- Holds the welding wire's hose clear behind a robot's upper arm.
- It bolts to the outside of a 4 mm steel channel's side, 36 high, with two M8 screws 42 apart on a level line. Datum: the rear screw. The channel ends 18 behind it.
- A standard clamp for the 30 mm hose sits on the inner face, its centre 206 behind and 70 below the datum. Its two M6 screws are 46 apart, square to the hose, which slopes 48° down toward the rear.
- A welding lead hangs inside the channel's line and has to be tied up 13 ahead of the datum and 46 below it.
- The hose pulls with up to 50 N in any direction as the robot moves.
- Open to spatter and dust.
- Yearly need: 1,000.

All the fixings lie in one plane, so the arm is a single flat plate, laser cut with its holes. It needs no bends or welds.

A leg drops from the two 9 mm bolt holes and gives the welding lead its place to be tied. From the leg an arm runs back to the clamp, where two 6.6 mm holes stand square to the hose.

A sideways pull bends the plate the weak way and settles its thickness. At the arm's root, 194 mm from the clamp and about 56 deep, 50 N gives 9.7 N m. With 8 mm of S355 that is 9,700 / (56 × 8²/6) = 16 MPa. The leg, 38 wide, is twisted by about 10.7 N m and sees 15 MPa in shear. Both leave plenty for shaking. Inside corners are rounded so that no crack starts there. The plate is tumbled and painted.

CAD program (CadQuery, mm):

```python
"""Hose arm. x points forward and y up; the datum, the rear screw, is at (-408, 246), and the clamp sits on the face z = 8."""

import math
import cadquery as cq


def polar(r, angle, centre=(0, 0)):
    return centre[0] + r * math.cos(math.radians(angle)), centre[1] + r * math.sin(math.radians(angle))


ARM_SCREWS = [(-366, 246), (-408, 246)]
HOSE_ARM_T = 8
# The corners (x, y, corner radius), anticlockwise
HOSE_ARM = [(-350, 261, 4), (-424, 261, 4), (-418, 186, 6), (-545, 226, 30), (-628, 214, 12), (-650, 180, 10),
            (-596, 136, 10), (-570, 160, 14), (-388, 124, 8), (-378, 226, 6), (-350, 232, 4)]
HOSE_AT = (-614, 176)
HOSE_SLOPE = 228
CLAMP_HOLES = [(0, 23), (0, -23)]
HOSE_CLAMP_SCREWS = [polar(y, HOSE_SLOPE + 90, HOSE_AT) for _, y in CLAMP_HOLES]


def make_hose_arm():
    arm = cq.Workplane("XY").polyline([(x, y) for x, y, _ in HOSE_ARM]).close().extrude(HOSE_ARM_T)
    for x, y, r in HOSE_ARM:
        arm = arm.edges(cq.selectors.NearestToPointSelector((x, y, HOSE_ARM_T / 2))).fillet(r)
    return (
        arm
        .faces(">Z").workplane(origin=(0, 0, HOSE_ARM_T)).pushPoints(ARM_SCREWS).hole(9)
        .faces(">Z").workplane(origin=(0, 0, HOSE_ARM_T)).pushPoints(HOSE_CLAMP_SCREWS).hole(6.6)
    )


result = make_hose_arm()
```
